- Shaft of a direct-drive rotor motor on a drone. The motor's bell drives the propeller hub itself, so the shaft only guides and holds; no drive torque goes through it.
- Heights are over the arm's axis.
- Bearings: two 6001 (12 mm bore), at z = 44.5 to 52.5 and 72 to 80. A spacer joins their outer rings. Lift must reach the underside of the lower one's inner ring.
- Bell: 11.97 mm bore from z = 81 to 95, pressed on. It pulls upward.
- Hub: lies on the bell at z = 95, 8 mm thick, with an 18.1 mm bore to be centred.
- A circuit board lies below, its top at z = 38.
- Loads: 250 N upward, 15 N·m tipping, 4,200 rpm. Outdoors and hosed down.
- 600 a year.

Lift pulls the bell off the shaft, and the shaft out of its bearings. So the shaft has a head above the bell, 18 mm across and 2.5 mm high, and a clip below the lower bearing, in a groove 9 mm across. The head also centres the hub in its 18.1 mm bore.

The diameter is the bearings' 12 mm. Bending is worst at the upper bearing: 15 N·m over 159 mm³ is 94 MPa. The shaft turns under the tipping load, so this stress reverses at every turn, and fatigue sets the limit, not yield. Polished stainless 303 stands about 240 MPa, and beside the pressed-on bell about half, 120 MPa. So the shaft holds, but with a margin of only about 1.3. The steel needs no coating in the wet. In the groove 250 N give only about 7 MPa.

A 6 mm bore from below takes out about 8 g. It ends at z = 78, so the part that carries the bell is solid, and the groove keeps a 1.5 mm wall.

Below the groove 2.5 mm of shaft backs the clip. The end is at z = 40.9, almost 3 mm above the board. Everything is round, so it is turned complete.

CAD program (build123d, mm):

```python
"""Motor shaft."""

from functools import cache
from build123d import *

CLAMP_TOP = 23.5
FLOOR_T = 1
POD_Z = (CLAMP_TOP + FLOOR_T, 46)
SEAT_H = 1.5
BEARING_Z = (POD_Z[1] - SEAT_H, 72)
BELL_TOP = 95
SHAFT_HEAD, SHAFT_GROOVE = (18, 2.5), (9, 1.15)  # DIN 6799 clip 9
SHAFT_BORE = (6, 78)  # across, and the height at which it ends
CLIP_Z = BEARING_Z[0] - SHAFT_GROOVE[1]
SHAFT = [(0, SHAFT_BORE[1] + 1.1), (SHAFT_BORE[0] / 2, SHAFT_BORE[1]), (SHAFT_BORE[0] / 2, CLIP_Z - 2.5), (5.4, CLIP_Z - 2.5), (6, CLIP_Z - 1.7), (6, CLIP_Z), (SHAFT_GROOVE[0] / 2, CLIP_Z), (SHAFT_GROOVE[0] / 2, BEARING_Z[0]), (6, BEARING_Z[0]), (6, BELL_TOP),
         (SHAFT_HEAD[0] / 2, BELL_TOP), (SHAFT_HEAD[0] / 2, BELL_TOP + SHAFT_HEAD[1] - 0.5), (SHAFT_HEAD[0] / 2 - 0.5, BELL_TOP + SHAFT_HEAD[1]), (0, BELL_TOP + SHAFT_HEAD[1])]


def polygon(points, plane=Plane.XY, radius=0):
    with BuildSketch(plane) as sketch:
        with BuildLine():
            Polyline(*points, close=True)
        make_face()
        if radius:
            fillet(sketch.vertices(), radius)
    face = sketch.sketch.face()
    return face if face.normal_at().dot(plane.z_dir) > 0 else -face


def section(points):
    return polygon(points, Plane.XZ)


def turned(points):
    with BuildPart() as piece:
        revolve(section(points), Axis.Z)
    return piece.part


@cache
def make_motor_shaft():
    return turned(SHAFT)


result = make_motor_shaft()
```
